- Closes a round hole in the front of a robot's wrist cover. Through this hole a hex key reaches the screws that hold the hand.
- The hole is 29.1 mm across, in a nearly flat black plastic wall 1.8 mm thick. From the hole's middle the wall curves back by 0.8 mm to the left and right edges, and by 1.1 mm to the edge toward the forearm.
- The seam between the two halves of the cover runs through the hole's middle, and the halves must still come apart.
- Nothing loads it but a finger that pushes on it.
- It should look like part of the cover.
- 1,000 a year.

A nearly flat wall and a round hole ask for little more than a disc. I cut it by laser from 2 mm black ABS sheet, which matches the cover and needs no injection mould.

At 29 mm across, it would leave 0.05 mm all round. That is too little: the moulded hole and the laser cut can each be 0.1 mm off, and the disc is then 0.1 mm too big. So it is 28.8 mm across, which leaves 0.15 mm all round, and the gap still hardly shows.

The sheet is 0.2 mm thicker than the wall. With its back level with the wall's inside at the hole's middle, the face stands 0.2 mm proud there and hides the small step where the two halves meet. But the wall is not quite flat: the face of a flat disc would stand 1.0 mm proud at the left and right and 1.3 mm toward the forearm, and wouldn't look like part of the cover. So the sheet is pressed warm between two blocks that have the wall's curve, and the disc stands 0.2 mm proud all round. It is cut from the pressed sheet, straight from the front. If it were cut first, its rim would lean at the forearm edge and reach about 0.2 mm further there, which is more than the gap. It fits one way round only, with the bent edge toward the forearm.

I bond it to one half only. It then bridges the seam without locking it, and comes away with that half when the wrist is opened. Clips or a thread would need a thicker, moulded part and would gain nothing here.

The part in CadQuery (millimetres):

```python
"""Wrist cap. Closes the opening through which the hand is screwed on."""

import math

import cadquery as cq

WRIST = 60

WRIST_CAP, SHEET, FACE_X = 28.8, 2, 43.2  # diameter, thickness, and where the face lies at the hole's middle, 0.2 proud of the wall
CURVE, BEND, BEND_Z = 130, 14, 9 - WRIST  # the face's radii: to left and right, and toward the forearm, where it bends from 9 above the middle


def bent_sheet():
    """The pressed sheet, larger than the cap: a ring about an upright axis, whose upper edge bends inward."""
    face, back, end, top = -CURVE, SHEET - CURVE, BEND - CURVE, BEND_Z + BEND
    outer, inner = BEND * math.sqrt(0.5), (BEND - SHEET) * math.sqrt(0.5)
    return (
        cq.Workplane("XZ", origin=(FACE_X - CURVE, 0, 0))
        .moveTo(face, -80)
        .lineTo(face, BEND_Z)
        .threePointArc((end - outer, BEND_Z + outer), (end, top))
        .lineTo(end, top - SHEET)
        .threePointArc((end - inner, BEND_Z + inner), (back, BEND_Z))
        .lineTo(back, -80)
        .close()
        .revolve(360, (0, 0), (0, 1))
    )


cap = (
    cq.Workplane("YZ", origin=(39, 0, -WRIST))
    .circle(WRIST_CAP / 2)
    .extrude(5)  # the laser's cut, straight through the pressed sheet
    .intersect(bent_sheet())
)

result = cap
```
